The middle of a servo motor's body holds the stator and joins flange to rear shield, 133 mm apart. z runs rearward from the front joint face; x, y from the shaft axis, y up.

1. Flange: centring bore 129 mm, 7.5 mm deep.
2. Rear shield: centring spigot 118 mm, 7 mm long, with an O-ring.
3. Four M4 tie screws pass through at x ±56.5, y ±38.5. A 3 mm dowel enters each end 5 mm at (30, 60.5).
4. Stator: 122.1 mm across, z 20 to 84, 30 N m. Its lowest tooth has a slot 5.1 mm wide, 2.5 mm deep.
5. Power socket: 25 mm square base at x 22.5, y 67.5, z 107; 16.8 mm neck; M2.5 screws on a 19.8 mm square.
6. Earth lug with M4 nut inside the underside, z 116.
7. M10 mounting bolts at ±58.3, ±58.3 need 10 mm radius clear.
8. IP65; about 93 °C; 6,000 a year.

Most of this shape is constant along z, so it is sawn from a 6063 extrusion. The profile brings the flat top for the socket, corners recessed to 46 mm for the bolts, and 5.5 mm hollows for the tie screws.

One chucking turns the front spigot and both bores, so they share an axis. The stator enters a 122 M7 bore from the front and stops on the step to 118 mm. The shrink fit is 0.10 to 0.14 mm, but with the housing at 93 °C and the stator a little hotter, aluminium outgrows steel by about 0.09 mm. So a hole in the underside takes a 5 mm pin into the tooth's slot. Alone at 30 N m it would carry 490 N, or 25 MPa.

The spigot has an O-ring groove, and the rear bore a long chamfer that leads in the shield's O-ring. The socket's screw holes are blind, so they cannot leak. The earth screw's head sits in a well 3.4 mm deep in the underside, on a sealing washer. The dowel holes are 3.2 mm: dowels clock, registers centre.

CAD program (build123d, mm):

```python
"""Housing."""

from functools import cache
from math import cos, radians, sin, tan
from build123d import *

HOUSING_AT = 30
SHIELD_AT = 163
STACK_AT = 50
BULGE_R = 70
SIDE_SLOPE = 11
NOTCH, NOTCH_R = 46, 7  # the corners are recessed for the mounting bolts
LOBE_R = 3
TOP, TOP_HALF, TOP_SHOULDER = 67.5, 36, 60.5
TIE_PLACES = [(sx * 56.5, sy * 38.5) for sx in (1, -1) for sy in (1, -1)]
DOWEL_PLACE = (30, 60.5)
DOWEL_DEEP = 5.5
DOWEL_FREE = 3.2
REGISTER_L = 7
REGISTER_PLAY = 0.04
GROOVE_W = 2.7
GROOVE_DEEP = 1.5
GROOVE_FROM = 2
LEAD = 0.5  # lead-in chamfers
FLANGE_W = 138
FRONT_REGISTER = 129
HOUSING_L = SHIELD_AT - HOUSING_AT
STATOR_D, REAR_BORE, TIE_HOLLOW_D = 122, 118, 5.5
POWER_X, POWER_AT = 22.5, 137
LEAD_HOLE = 17
PIN_TIGHT = 4.99
PIN_AT = 58
EARTH_AT = 146
EARTH_WELL = 9
EARTH_SUNK = 3.4
PAD_X = 68
SHEET = 0.5
SHEETS = 128
STACK_L = SHEET * SHEETS
BASE_SCREWS = 19.8
THREADS = {2.5: (0.45, 2.05, 2.9), 3: (0.5, 2.5, 3.4), 4: (0.7, 3.3, 4.5)}
POWER_TAP = (2.5, 6, 7.5)
DRILL_POINT = 140


def slope(angle):
    return tan(radians(angle))


def figure(corners, plane=Plane.XY):
    """A closed sketch through corners (a, b) or (a, b, radius)."""
    with BuildSketch(plane) as sketch:
        with BuildLine():
            FilletPolyline(*[c[:2] for c in corners], radius=[c[2] if len(c) > 2 else 0 for c in corners], close=True)
        make_face()
    return sketch.sketch


def section(corners):
    """The half section (r, z) of a round piece."""
    return figure(corners, Plane.XZ)


@cache
def blind_hole(d, depth, thread=0, thread_depth=0):
    """A drilled hole with its point, going down from the origin; tapped if a thread is given."""
    mouth = [(thread / 2, 0), (thread / 2, -thread_depth), (d / 2, -thread_depth)] if thread else [(d / 2, 0)]
    with BuildPart() as hole:
        revolve(section([(0, 0), *mouth, (d / 2, -depth), (0, -depth - d / 2 / slope(DRILL_POINT / 2))]), Axis.Z)
    return hole.part


def tapped_hole(size, thread_depth, depth):
    return blind_hole(THREADS[size][1], depth, size, thread_depth)


def side_x(y, grow=0):
    """Where the sloping side of the body lies at height y."""
    return (BULGE_R + grow - abs(y) * sin(radians(SIDE_SLOPE))) / cos(radians(SIDE_SLOPE))


def side_y(x, grow=0):
    return (BULGE_R + grow - x * cos(radians(SIDE_SLOPE))) / sin(radians(SIDE_SLOPE))


def body_corners(grow=0, top=TOP, pads=False):
    """The body's section: bulging sides, recessed corners, a flat top for the power socket and a flat underside."""
    notch, lobe = NOTCH + grow, side_x(NOTCH + grow, grow)
    low_side = [(PAD_X + grow, -side_y(PAD_X + grow, grow), NOTCH_R), (PAD_X + grow, -notch, LOBE_R)] if pads else [(lobe, -notch, LOBE_R)]
    half = [(TOP_HALF + grow, top, LOBE_R), (notch, TOP_SHOULDER + grow, LOBE_R), (notch, notch, NOTCH_R), (lobe, notch, LOBE_R), (side_x(0, grow), 0, BULGE_R + grow),
            *low_side, (notch, -notch, NOTCH_R), (notch, -lobe, LOBE_R), (side_y(TOP + grow, grow), -TOP - grow, NOTCH_R)]
    return half + [(-x, y, r) for x, y, r in reversed(half)]


def register_profile(d, z, way):
    """A centring spigot of diameter d with its O-ring groove, from the joint face at z to its tip."""
    r, root = (d - REGISTER_PLAY) / 2, d / 2 - GROOVE_DEEP
    steps = [(r, 0), (r, GROOVE_FROM), (root, GROOVE_FROM), (root, GROOVE_FROM + GROOVE_W), (r, GROOVE_FROM + GROOVE_W), (r, REGISTER_L - LEAD), (r - LEAD, REGISTER_L)]
    return [(x, z + way * h) for x, h in steps]


def base_screws(x, z):
    return [(x + sx * BASE_SCREWS / 2, z + sz * BASE_SCREWS / 2) for sx in (1, -1) for sz in (1, -1)]


def on_top(x, z, height=0):
    """A place on the flat top, with its z pointing up."""
    return Location((x, TOP + height, z), (-90, 0, 0))


def underneath(z, depth=0):
    """A place in the flat underside, with its z pointing down."""
    return Location((0, depth - TOP, z), (90, 0, 0))


def facing_front(x, y, z):
    return Location((x, y, z), (180, 0, 0))


STATOR_STOP = STACK_AT + STACK_L - HOUSING_AT
HOUSING_BORE = [(STATOR_D / 2 + LEAD, -REGISTER_L), (STATOR_D / 2, 3 * LEAD - REGISTER_L), (STATOR_D / 2, STATOR_STOP), (REAR_BORE / 2, STATOR_STOP),
                (REAR_BORE / 2, HOUSING_L - 3 * LEAD), (REAR_BORE / 2 + 2 * LEAD, HOUSING_L)]

power = POWER_AT - HOUSING_AT
with BuildPart() as housing:
    with BuildSketch(Plane.XY.offset(-REGISTER_L)):
        add(figure(body_corners()))
        with Locations(*TIE_PLACES):
            Circle(TIE_HOLLOW_D / 2, mode=Mode.SUBTRACT)
    extrude(amount=REGISTER_L + HOUSING_L)
    revolve(section([(0, -REGISTER_L), *HOUSING_BORE, (0, HOUSING_L)]), Axis.Z, mode=Mode.SUBTRACT)
    revolve(section([*register_profile(FRONT_REGISTER, 0, -1), (FLANGE_W, -REGISTER_L), (FLANGE_W, 0)]), Axis.Z, mode=Mode.SUBTRACT)
    with Locations(underneath(PIN_AT - HOUSING_AT)):
        Hole(PIN_TIGHT / 2, depth=TOP / 3)
    with Locations(underneath(EARTH_AT - HOUSING_AT)):
        CounterBoreHole(THREADS[4][2] / 2, EARTH_WELL / 2, EARTH_SUNK, depth=TOP / 3)
    with Locations(on_top(POWER_X, power)):
        Hole(LEAD_HOLE / 2, depth=TOP / 3)
    with Locations(*[on_top(x, z) for x, z in base_screws(POWER_X, power)]):
        add(tapped_hole(*POWER_TAP), mode=Mode.SUBTRACT)
    with Locations(facing_front(*DOWEL_PLACE, 0), (*DOWEL_PLACE, HOUSING_L)):
        add(blind_hole(DOWEL_FREE, DOWEL_DEEP), mode=Mode.SUBTRACT)

result = housing.part
```
